Two axes of a welding robot are driven by a small motor through a toothed belt. This part holds the motor on a casting and lets the belt be tightened; the same part must serve at both places.

Positions are in mm from the motor's axis.
- Motor: 60 square, 1.1 kg, pilot 50 × 3 long, four M4 screws on a 70 circle at 45°. The screws are 10 long and pass a 5.5 flange.
- Casting: M4 threads at (-38, ±13) and (41, ±21).
- Tightening needs 1 mm of travel either way. M4 washers are 9 across.
- The tighter place leaves room from -44.5 to 48.5 in length and ±34.5 in width, with corners of 10 radius. Its belt runs across the width; the other place's belt runs along the length.
- Belt pull reaches about 90 N, and reverses.
- 2,400 a year.

A flat plate is enough: the motor screws to it, and it slides on the casting. Laser cutting S235 gives the outline and the 50.3 mm pilot hole in one pass, and steel takes fine threads in little thickness.

Thickness follows from the motor's screws. They reach 10 − 5.5 = 4.5 mm past the flange, so a 5 mm plate uses them fully and nothing stands out behind. It also hides the 3 mm pilot.

For the belt, the four fixing holes are 6 mm for M4 screws, which gives the 1 mm either way. The 9 mm washers still cover the hole's edge at full shift. Slots would guide the motor better, but round holes let it move in any direction, so one plate suits both belts.

The outline, 90.5 × 62 mm with 14 mm corners, keeps clear of the pocket's walls while it is shifted across its width.

CAD program (build123d, mm):

```python
"""Motor plate."""

import math
from functools import cache
from typing import NamedTuple
from build123d import *

LEAD_IN = 0.5
SEAL_LEAD_IN, SEAL_SLOPE = 1, 30  # the cone over which an O-ring or a seal enters its bore
PITCH, FINE_PITCH = {3: 0.5, 4: 0.7, 5: 0.8, 6: 1, 8: 1.25, 10: 1.5, 12: 1.75, 14: 2, 16: 2}, 1.5
TAP_DRILL = {3: 2.5, 4: 3.3, 5: 4.2, 6: 5, 8: 6.8, 10: 8.5, 12: 10.2, 16: 14}
WAYS = {"+X": Vector(1, 0, 0), "-X": Vector(-1, 0, 0), "+Y": Vector(0, 1, 0), "-Y": Vector(0, -1, 0), "+Z": Vector(0, 0, 1), "-Z": Vector(0, 0, -1)}


class Servo(NamedTuple):
    """An AC servo motor with brake and encoder; lengths count from the flange's face."""
    square: float
    flange: float
    pilot: float
    pcd: float
    screw: int
    shaft: float
    shaft_l: float
    key: float
    stator_l: float
    brake_l: float
    length: float
    cap: float
    pilot_l: float
    end_tap: int
    sockets: tuple  # across the shells for power and encoder


SMALL_SERVO = Servo(60, 5.5, 50, 70, 4, 8, 20, 0, 34, 52, 72, 36, 3, 3, ((12, 9), (11, 14)))
PLATE_T, PLATE_SHIFT, PLATE_HOLES = 5, 1, [(-38, -13), (-38, 13), (41, -21), (41, 21)]  # wrist motor plate


class Cut(NamedTuple):
    """Machined features of one kind, entered at the spots from the side named by way."""
    name: str
    kind: str  # face, pocket, bore, drill, tap or ream
    way: object
    spots: list
    size: object  # a diameter or thread, or length, width and corner radius
    depth: float = 0
    over: float = 0  # metal above the spot that goes too
    rough: float = 0  # the hole that is there before
    fit: bool = False  # a seat, with a lead-in
    sealed: bool = False  # a seat that an O-ring or a seal enters
    island: float = 0  # a pilot that is left standing
    through: bool = False
    fine: bool = False  # the thread of a gland or plug
    pointed: bool = False  # a passage that ends in the drill's point

    @property
    def pitch(self):
        return FINE_PITCH if self.fine else PITCH[self.size]

    @property
    def mouth(self):
        """The lead-in's width, and its angle to the axis."""
        return (SEAL_LEAD_IN, SEAL_SLOPE) if self.sealed else (LEAD_IN, 45)

    @property
    def core(self):
        return self.size - FINE_PITCH if self.fine else TAP_DRILL[self.size]


def toward(way):
    return WAYS[way] if isinstance(way, str) else Vector(way).normalized()


def facing(way, spot=(0, 0, 0)):
    """The plane at a spot whose normal points along way."""
    z = toward(way)
    x = Vector(0, 1, 0) if abs(z.X) > 0.99 else Vector(1, 0, 0)
    return Plane(origin=spot, x_dir=x - z * x.dot(z), z_dir=z)


def at(spot, way="+Z", turn=0):
    return facing(way, spot).location * Rot(0, 0, turn)


def spread(way, centre, offsets):
    return [facing(way, centre).from_local_coords(p) for p in offsets]


def ring(way, centre, pcd, count, start=0):
    return spread(way, centre, [polar(pcd / 2, start + 360 * k / count) for k in range(count)])


def polar(radius, angle, centre=(0, 0)):
    return centre[0] + radius * math.cos(math.radians(angle)), centre[1] + radius * math.sin(math.radians(angle))


def outline(*corners):
    """A face from corners (x, y) or (x, y, radius)."""
    area = sum(a[0] * b[1] - a[1] * b[0] for a, b in zip(corners, corners[1:] + corners[:1]))
    with BuildSketch() as sketch:
        Polygon(*[c[:2] for c in corners[::1 if area > 0 else -1]], align=None)
        for corner in corners:
            if len(corner) > 2:
                fillet(sketch.vertices().sort_by_distance((*corner[:2], 0))[0], corner[2])
    return sketch.face()


def oblong(x0, x1, y0, y1, radius=0):
    return outline(*[(x, y, radius) if radius else (x, y) for x, y in ((x0, y0), (x1, y0), (x1, y1), (x0, y1))])


def disc(diameter, centre=(0, 0)):
    return Pos(*centre) * Face(Wire.make_circle(diameter / 2))


def turned(*profile):
    """A solid of revolution about z from corners (radius, z)."""
    with BuildPart() as part:
        revolve(Plane.XZ * outline(*profile), Axis.Z)
    return part.part


def drill_depth(cut):
    """How deep the tap drill goes at its full diameter."""
    return cut.depth + (0 if cut.through else 2.5 * cut.pitch)


def cutter(cut):
    """The room that one feature takes, along z from its spot."""
    if isinstance(cut.size, tuple):
        length, width, radius = cut.size
        return Solid.extrude(Pos(0, 0, -cut.depth) * oblong(-length / 2, length / 2, -width / 2, width / 2, radius), (0, 0, cut.depth + cut.over))
    r, inner, low, top = cut.size / 2, cut.island / 2, -cut.depth, cut.over + 0.01
    if cut.kind == "tap" and not cut.through:
        core, end = cut.core / 2, -drill_depth(cut)
        return turned((0, top), (r, top), (r, low), (core, low), (core, end), (0, end - 0.6 * core))
    if cut.pointed:
        return turned((0, top), (r, top), (r, low), (0, low - 0.6 * r))
    if cut.fit:
        width, slope = cut.mouth
        seat = [(r + width, 0), (r, -width / math.tan(math.radians(slope))), (r, low), (inner, low)]
        return turned((inner, top), (r + width, top), *seat) if cut.over else turned((inner, 0), *seat)
    return turned((inner, top), (r, top), (r, low), (inner, low))


def machine(cuts):
    """Cuts the features out of the part that is being built."""
    for cut in cuts:
        tool = cutter(cut)
        with Locations(*[at(spot, cut.way) for spot in cut.spots]):
            add(tool, mode=Mode.SUBTRACT)


def bolt_threads(way, z, pcd, count, screw, depth, start=0, through=False):
    return [Cut(f"M{screw} threads", "tap", way, ring(way, (0, 0, z), pcd, count, start), screw, depth, through=through)]


class Blank(NamedTuple):
    """A flat piece: thickness, its reach in x and y, its corner radius, cut holes (x, y, diameter), and machined features."""
    t: float
    box: tuple
    radius: float
    holes: list
    cuts: list = []


def flat_piece(blank):
    with BuildPart() as part:
        extrude(oblong(*blank.box, blank.radius), blank.t)
        for x, y, d in blank.holes:
            extrude(disc(d, (x, y)), blank.t, mode=Mode.SUBTRACT)
        machine(blank.cuts)
    return part.part


MOTOR_PLATE = Blank(PLATE_T, (-43.5, 47, -31, 31), 14, [(0, 0, SMALL_SERVO.pilot + 0.3)], bolt_threads("+Z", PLATE_T, SMALL_SERVO.pcd, 4, 4, PLATE_T, 45, True)
                    + [Cut("wide holes", "drill", "+Z", spread("+Z", (0, 0, PLATE_T), PLATE_HOLES), 4 + 2 * PLATE_SHIFT, PLATE_T)])  # it shifts to tighten the belt


@cache
def make_motor_plate():
    return flat_piece(MOTOR_PLATE)


result = make_motor_plate()
```
